This is the large gear between a robot's base motor and its main reducer. The motor's pinion has 21 teeth of module 4, 20° pressure angle, 28 mm wide, and stands 236 mm from the wheel's axis.

The wheel sits on the reducer's hollow input gear: a 158 mm seat with a shoulder below, and eight M8 threads on a 176 mm circle in that shoulder. Above the shoulder there is 38 mm to the roof, screw heads included; the room round the wheel is 410 mm across.

Torque on the wheel peaks at 241 N m, in both directions, with the pinion at up to 3,000 rpm. It runs in oil. The reducer behind it divides by 37.34, and the arm reaches 3,200 mm; gear play may cost 0.1 mm there. We can't grind teeth, and our boring head ends at 100 mm. 300 a year.

The centre distance fixes the count: 2 × 236 / 4 − 21 = 97 teeth. The tips are at 396 mm, 7 mm clear of the wall.

At peak, the teeth carry 241 / 0.194 = 1.24 kN. On a 25 mm face that is light in bending, so wear decides the steel: 42CrMo4 with induction-hardened teeth. The face is 3 mm narrower than the pinion's, so small errors in height don't shorten the contact. With M8 heads on top, the wheel takes 33 of the 38 mm.

Hobbed teeth are good enough. Each gear's teeth are 0.08 mm thin; the sum gives 0.16 / 194 / 37.34 × 3,200 = 0.07 mm at the arm's end.

The blank is cut from plate, drilled with eight 8.5 mm holes and roughed in the bore before hobbing. The 158 mm bore is too large for the boring head and hardening may move it, so it is ground last.

The part in CadQuery (millimetres):

```python
"""Waist wheel."""

import math
import cadquery as cq


def polar(r, angle):
    return r * math.cos(math.radians(angle)), r * math.sin(math.radians(angle))


LEAD_IN = 1  # on milled seats
MODULE = 4
WHEEL_TEETH = 97
WHEEL_T = 25
BACKLASH = 0.08
WHEEL_BORE = 158
WHEEL_PCD = 176


def spur(teeth):
    """The outline of an involute gear of 20 degrees, with a tooth on +X."""
    r = MODULE * teeth / 2
    base, root, tip = r * math.cos(math.radians(20)), r - 1.26 * MODULE, r + MODULE
    roll = lambda radius: math.tan(a := math.acos(min(base / radius, 1))) - a
    half = lambda radius: math.degrees((math.pi * MODULE / 2 - BACKLASH) / (2 * r) + roll(r) - roll(radius))
    nose, deep, foot = 0.38 * MODULE, 0.88 * MODULE, []
    for a in map(math.radians, (0, 25, 45, 60, 70)):  # the root's curve, as the hob's rounded tip leaves it
        x, y = deep * math.tan(a) + nose * math.sin(a), r - deep - nose * math.cos(a)
        foot.append((math.hypot(x, y), 180 / teeth - math.degrees(math.atan2(x, y) - (deep * math.tan(a) - 0.064 * MODULE - BACKLASH / 2) / r)))
    flank = [(x := foot[-1][0] + (tip - foot[-1][0]) * (k / 5) ** 1.5, half(x)) for k in range(6)]
    foot[-1] = flank[0]

    outline = cq.Workplane("XY").moveTo(*polar(foot[0][0], -foot[0][1]))
    for k in range(teeth):
        turn = 360 * k / teeth
        outline = (
            outline
            .spline([polar(x, turn - a) for x, a in foot[1:]], includeCurrent=True)
            .spline([polar(x, turn - a) for x, a in flank[1:]], includeCurrent=True)
            .threePointArc(polar(tip, turn), polar(tip, turn + half(tip)))
            .spline([polar(x, turn + a) for x, a in flank[-2::-1]], includeCurrent=True)
            .spline([polar(x, turn + a) for x, a in foot[-2::-1]], includeCurrent=True)
            .threePointArc(polar(root, turn + 180 / teeth), polar(root, turn + 360 / teeth - foot[0][1]))
        )
    return outline.close()


result = (
    spur(WHEEL_TEETH)
    .extrude(WHEEL_T)
    .faces(">Z").workplane()
    .hole(WHEEL_BORE)
    .faces("<Z").edges(cq.selectors.RadiusNthSelector(0))
    .chamfer(LEAD_IN)
    .faces(">Z").workplane()
    .polarArray(WHEEL_PCD / 2, 180 / 8, 360, 8)
    .hole(8.5)
)
```
